- Carries a plastic cable chain beside the links of a robotic arm, at one of the chain's pivots.
- Datum: the outer face of the link.
- Link: aluminium with a 4 mm reamed hole, 3 mm deep; at one place the hole is blind.
- Chain: its pivot is drilled 3.2 mm through a wall 3.25 mm thick and must stay free to turn. The opposite wall has a 4 mm hole, through which an M2 socket screw and its key can pass.
- Round joint caps stand 3 mm above the link's face, and the chain must pass over them with at least 2 mm to spare.
- Load: a few newtons from the chain and its leads, with slow swinging as the arm folds.
- 25 a year, for a dry room.

If the screw clamped the plastic wall, the pivot would seize. The spacer therefore brings its own bearing sleeve, and the screw tightens on that. All its steps are round, so it is turned from 6061 bar in one piece.

- **Spigot:** 4.03 mm across and 2.8 mm long. It presses into the reamed hole from outside and stays short of the bottom of the blind one.
- **Body:** 6 mm across and 5.6 mm high, which carries the chain 2.6 mm over the joint caps.
- **Sleeve:** 3.1 mm across and 3.4 mm long, so the chain's wall has 0.1 mm of play on its diameter and 0.15 mm endwise.
- **Thread:** the sleeve is bored 2.1 mm. The M2 thread starts below it, in the thicker body, and holds the screw over 4.6 mm.

The model, in FreeCAD:

```python
"""Chain spacer."""

import FreeCAD as App
import Part
from FreeCAD import Vector

PITCH = {2: 0.4, 2.5: 0.45, 3: 0.5, 4: 0.7, 5: 0.8, 6: 1, 8: 1.25}
PRESS = 0.03


def blind(size, z, reach):
    """Tapped for a screw that enters by `reach`."""
    pitch = PITCH[size]
    depth = reach + 1.5 * pitch
    drill = size - pitch
    drilled = depth + 2 * pitch
    tip = 0.3 * drill
    thread = Part.makeCylinder(size / 2, depth, Vector(0, 0, z - depth))
    core = Part.makeCylinder(drill / 2, drilled, Vector(0, 0, z - drilled))
    point = Part.makeCone(0, drill / 2, tip, Vector(0, 0, z - drilled - tip))
    return thread.multiFuse([core, point]).removeSplitter()


PLATE_T = 3
SPIGOT = 4
SPIGOT_L = PLATE_T - 0.2
CHAIN_W = 16.5
CHAIN_INSIDE = 10
CHAIN_SPACER = 5.6
CHAIN_SPACER_D = 6
CHAIN_SCREW = 2
CHAIN_SLEEVE, CHAIN_SLEEVE_BORE, CHAIN_SLEEVE_L = 3.1, 2.1, (CHAIN_W - CHAIN_INSIDE) / 2 + 0.15  # the screw clamps the sleeve and leaves the chain free
CHAIN_SPACER_TAP = blind(CHAIN_SCREW, CHAIN_SPACER, 4.6)


def lathe_piece(outside, *holes):
    """Turns the line (radius, z), which starts and ends on the axis, and cuts the holes."""
    points = [Vector(r, 0, z) for r, z in outside]
    section = Part.Face(Part.makePolygon(points + points[:1]))
    piece = section.revolve(Vector(0, 0, 0), Vector(0, 0, 1), 360)
    for hole in holes:
        piece = piece.cut(hole)
    return piece.removeSplitter()


lead_in = 0.2
spigot_r = (SPIGOT + PRESS) / 2
spacer_r = CHAIN_SPACER_D / 2
sleeve_r = CHAIN_SLEEVE / 2
top = CHAIN_SPACER + CHAIN_SLEEVE_L

CHAIN_SPACER_BLANK = [
    (0, -SPIGOT_L),
    (spigot_r - lead_in, -SPIGOT_L),
    (spigot_r, -SPIGOT_L + lead_in),
    (spigot_r, 0),
    (spacer_r - lead_in, 0),
    (spacer_r, lead_in),
    (spacer_r, CHAIN_SPACER - lead_in),
    (spacer_r - lead_in, CHAIN_SPACER),
    (sleeve_r, CHAIN_SPACER),
    (sleeve_r, top - lead_in),
    (sleeve_r - lead_in, top),
    (0, top),
]
CHAIN_SPACER_CLEAR = Part.makeCylinder(CHAIN_SLEEVE_BORE / 2, CHAIN_SLEEVE_L, Vector(0, 0, CHAIN_SPACER))

result = lathe_piece(CHAIN_SPACER_BLANK, CHAIN_SPACER_CLEAR, CHAIN_SPACER_TAP)
Part.show(result)
```
